A sliding frame draws a hospital bed's castor in under a tug. Datum: x forward and z up on the tug, y from the frame's middle, in mm, with the frame 30 short of the front end of its travel.
1. It runs between walls at y ±80 and under a roof at z 124, which is open above the actuator, on plastic guides that take 10 a side. They screw on with M8 at x 315 and 505, z 89.
2. A cradle, 129 wide, pivots inside it at x 650, z 80. A jaw's arms pivot outside it, from y ±70.3, at x 667, z 54. Both use M8.
3. A 16 mm shaft crosses at x 345, z 52. An actuator swings from it up to x 619, z 173; it is 34 wide, but behind x 450 its motor reaches 55 to one side.
4. A moving block passes below z 42 ahead of x 620.
5. A 5 mm lead is clamped inside at x 305, z 63 with M4.
6. Load: 1,230 N, at x 750 as the castor is picked up and at the cradle's pivot once it is in; 2,000 N along x on the shaft's end, 110 to one side of the middle.
7. Floor clearance 25. Wet floors and disinfectant. 120 a year.

Paint would wear off where parts slide and swing, close to a wet floor, so I choose 304 stainless. An inverted channel of 4 mm sheet, laser-cut and folded, is 140 mm wide outside and 132 inside, which lets the cradle swing between its sides.

The castor overhangs the front guide screw by 145 mm once it is in, but by 245 mm as it is picked up. Each side then bends with 1,230 × 245 / 2 = 151 N m, and at 91 mm high it carries that at about 29 MPa. The 2,000 N pulls 110 mm off the middle, so the nearer side's shaft hole takes 2,000 × (110 + 68) / 136 = 2,618 N, which is 41 MPa on 16 × 4 mm.

The low stress lets me cut the sheet where things move. A slot 48 mm wide opens the roof from x 450 for the actuator. The roof ends in a turned-down lip at x 560, and ahead of it only the two sides go on to the pivots. Their lower edge steps up from z 30 to 42 for the moving block. Pivot and guide holes are drilled after bending, in a jig, so that the two sides line up.

The part in build123d (millimetres):

```python
"""Carriage."""

from build123d import *

SIDES = (-1, 1)  # right, left
PADDLE_T, PADDLE_R, BOLT_HOLE = 4, 5, 8.2
CARRIAGE_X, CARRIAGE_HALF, CARRIAGE_Z, CARRIAGE_LIP, CARRIAGE_NOTCH, CARRIAGE_STEP = (297, 680), 70, (30, 121), 560, (450, 24), (620, 42)
SLIDER_X = 410
SLIDER_Z = 89
SLIDER_PITCH = 190
SLIDER_SCREWS = [(SLIDER_X + s * SLIDER_PITCH / 2, SLIDER_Z) for s in SIDES]
SHAFT = (345, 52)
SHAFT_D = 16
SCOOP = (650, 80)
JAW = (667, 54)
CLAMP = (305, 63)
LEFT = (0, 1, 0)


def outline(points):
    """A polygon; a third number rounds that corner."""
    with BuildSketch(mode=Mode.PRIVATE) as sketch:
        Polygon(*[p[:2] for p in points], align=None)
        for p in points:
            if len(p) > 2:
                fillet(sketch.vertices().sort_by_distance((p[0], p[1], 0))[0], p[2])
    face = sketch.face()
    return face if face.normal_at().Z > 0 else -face


def span(u0, u1, v0, v1, r=0):
    return outline([(u, v, r)[:3 if r else 2] for u, v in ((u0, v0), (u1, v0), (u1, v1), (u0, v1))])


def folded(points, t, r):
    """Section of bent sheet: one face follows the points, the metal lies to their right, r is the inside radius."""
    ways = [(Vector(b) - Vector(a)).normalized() for a, b in zip(points, points[1:])]
    face, back = [], []
    for p, u, v in zip(points, ways[:1] + ways, ways + ways[-1:]):
        shift, turn = Vector(u.Y + v.Y, -u.X - v.X) * (t / (1 + u.dot(v))), u.cross(v).Z
        radii = () if abs(turn) < 1e-6 else (r, r + t) if turn > 0 else (r + t, r)
        face.append((*p, *radii[:1]))
        back.append((p[0] + shift.X, p[1] + shift.Y, *radii[1:]))
    return outline(face + back[::-1])


def bores(plane, spots, d, depth):
    """Round holes in the open part, depth to each side of the plane."""
    with Locations(*[plane * Pos(*p) for p in spots]):
        Cylinder(d / 2, 2 * depth, mode=Mode.SUBTRACT)


def cut_across(face, y0, y1, mode=Mode.SUBTRACT):
    """Takes a side view's face from y0 to y1 through the open part."""
    extrude(Plane.XZ.offset(-y0) * face, y1 - y0, dir=LEFT, mode=mode)


(x0, x1), (z0, z1), half = CARRIAGE_X, CARRIAGE_Z, CARRIAGE_HALF
bend = PADDLE_T + PADDLE_R
roof_end, ear = CARRIAGE_LIP - bend - 3, z1 - bend - 1
with BuildPart() as part:
    with BuildSketch(Plane.YZ.offset(x0)):
        add(folded([(-half, z0), (-half, z1), (half, z1), (half, z0)], PADDLE_T, PADDLE_R))
    extrude(amount=x1 - x0)
    step = [(CARRIAGE_STEP[0] - 20, z0, 15), (*CARRIAGE_STEP, 15), (x1, CARRIAGE_STEP[1], 13)]  # the jaw's slide block passes under it
    cut_across(outline([(x0, z0, 6), *step, (x1, ear, 20), (roof_end, ear), (roof_end, z1), (x0, z1)]), -half, half, Mode.INTERSECT)
    cut_across(folded([(roof_end, z1), (CARRIAGE_LIP, z1), (CARRIAGE_LIP, z1 - 24)], PADDLE_T, PADDLE_R), bend + 3 - half, half - bend - 3, Mode.ADD)
    with BuildSketch(Plane.XY.offset(z1)):
        add(span(CARRIAGE_NOTCH[0], CARRIAGE_LIP + 10, -CARRIAGE_NOTCH[1], CARRIAGE_NOTCH[1], 6))
    extrude(amount=-30, mode=Mode.SUBTRACT)
    for spots, d in (([SHAFT], SHAFT_D + 0.1), ([SCOOP, JAW] + SLIDER_SCREWS, BOLT_HOLE), ([CLAMP], 4)):
        for s in SIDES:
            bores(Plane.XZ.offset(s * half), spots, d, PADDLE_T)

result = part.part
```
